Slide rail for a telescopic arm that moves totes. It sits on a flat plate, and a channelled stage runs along it.
- Section datum: plate face y 0, rail centre z 0, mm. The stage's channel has a mouth 10 high from y 2 to 4.5, and inside is 18.4 high from y 4.5 to 12.5.
- A plastic liner fills the channel round the rail. It needs walls of at least 1.8, with 0.1 play on every sliding face, inside and out.
- Plates are 644 or 660 long, and 4 or 6 thick. Nine M4 screws come through them from behind, at 75 pitch.
- The stage is 632 long and travels 370 either way, on greased faces.
- Sideways moment up to 35 N m at full travel, when a tote jams.
- Dry hall, frequent strokes; 1,200 a year.

The rail must hold the stage in two directions through a 10 mm mouth, which leads to a T. The neck is 8 mm wide and leaves 1 mm on each side. The head is 14 mm wide and 4 mm thick, from y 6.5 to 10.5. After the play, the liner keeps 2 mm above and below the head, and 1.8 mm in front and behind.

At 624 mm long, it still overlaps the stage by 312 + 316 - 370 = 258 mm at full travel. The 35 N m then becomes a pair of forces of about 200 N, which the 3 mm lips carry easily.

I rout it from 6061 flat bar, so that all sliding faces are true, and hard anodise it because bare aluminium would wear. The head narrows by 1 mm a side over the last 5 mm, to enter the liner without shaving it. The M4 threads run right through.

The model, in build123d:

```python
"""Rail."""

from typing import NamedTuple
from build123d import *

X, Y, Z = Vector(1, 0, 0), Vector(0, 1, 0), Vector(0, 0, 1)
PITCH = {2: 0.4, 3: 0.5, 4: 0.7, 5: 0.8, 6: 1, 8: 1.25}
RAIL_L = 624
RAIL_SCREW_X = [75 * k for k in range(-4, 5)]
RAIL_NECK, RAIL_HEAD, RAIL_LEAD = (6.5, 4), (10.5, 7), (5, 1)  # height and half width; the lead-in at each end


class Bore(NamedTuple):
    """A hole: its mouth, the way in, and "drill", "ream" or "tap". head is a countersink (diameter,) or a counterbore (diameter, depth)."""
    at: tuple
    way: Vector
    d: float
    depth: float
    kind: str = "drill"
    blind: bool = False
    head: tuple = ()
    fine: float = 0

    @property
    def pitch(self):
        return self.fine or PITCH[self.d]

    @property
    def drill(self):
        return round({"tap": lambda: self.d - self.pitch, "ream": lambda: self.d - 0.2}.get(self.kind, lambda: self.d)() + 0.001, 1)

    @property
    def drill_depth(self):
        return self.depth + (2 * self.pitch if self.blind and self.kind == "tap" else 0)


def tapped(size, at, way, depth, blind=True, fine=0):
    return Bore(at, way, size, depth, "tap", blind, fine=fine)


def seat(at, way):
    """A place whose z points along way, and whose x points up if it can."""
    way = Vector(way)
    return Location(Plane(at, x_dir=X if abs(way.Z) > 0.9 else Z, z_dir=way))


def turned(profile):
    """The solid of a profile of (r, z) about z."""
    return Solid.revolve(Face(Wire.make_polygon([(r, 0, z) for r, z in profile])), 360, Axis.Z)


def drill(bores):
    """Takes the bores out of the part that is being built."""
    tools = []
    for b in bores:
        r, core = b.d / 2, b.drill / 2
        mouth = [(r, 0)] if not b.head else [(b.head[0] / 2, 0), (r, b.head[0] / 2 - r)] if len(b.head) == 1 else [(b.head[0] / 2, 0), (b.head[0] / 2, b.head[1]), (r, b.head[1])]
        point = [(core, b.depth), (core, b.drill_depth)] * (b.drill_depth > b.depth) + [(0, b.drill_depth + 0.6 * core * b.blind)]
        tools.append(seat(b.at, b.way) * turned([(0, 0), *mouth, (r, b.depth), *point]))
    add(tools, mode=Mode.SUBTRACT)


def box(x, y, z, mode=Mode.ADD):
    """A block between two values on each axis."""
    with Locations((min(x), min(y), min(z))):
        Box(*(abs(b - a) for a, b in (x, y, z)), align=Align.MIN, mode=mode)


def rounded(points, radius):
    """A face through points, with one radius for all corners or one for each."""
    face = Face(Wire.make_polygon(points))
    for p, r in zip(points, radius if isinstance(radius, (list, tuple)) else [radius] * len(points)):
        if r:
            face = face.fillet_2d(r, [face.vertices().sort_by_distance(Vector(p))[0]])
    return face if face.normal_at().Z > 0 else -face


def both_sides(half):
    """A polygon's points, from those of its half at positive first coordinate."""
    return [*half, *((-u, v) for u, v in half[::-1])]


def across(y):
    """The plane at y whose own x and y are the product's x and z. It looks toward -y."""
    return Plane.XZ.offset(-y)


RAIL_BORES = [tapped(4, (x, 0, 0), Y, RAIL_HEAD[0], False) for x in RAIL_SCREW_X]


def rail_head_outline():
    """In (x, z)."""
    end, half = RAIL_L / 2, RAIL_HEAD[1]
    return rounded(both_sides([(end - RAIL_LEAD[0], -half), (end, RAIL_LEAD[1] - half), (end, half - RAIL_LEAD[1]), (end - RAIL_LEAD[0], half)]), 0)


with BuildPart() as part:
    box((-RAIL_L / 2, RAIL_L / 2), (0, RAIL_NECK[0]), (-RAIL_NECK[1], RAIL_NECK[1]))
    extrude(across(RAIL_HEAD[0]) * rail_head_outline(), RAIL_HEAD[0] - RAIL_NECK[0])
    drill(RAIL_BORES)

result = part.part
```
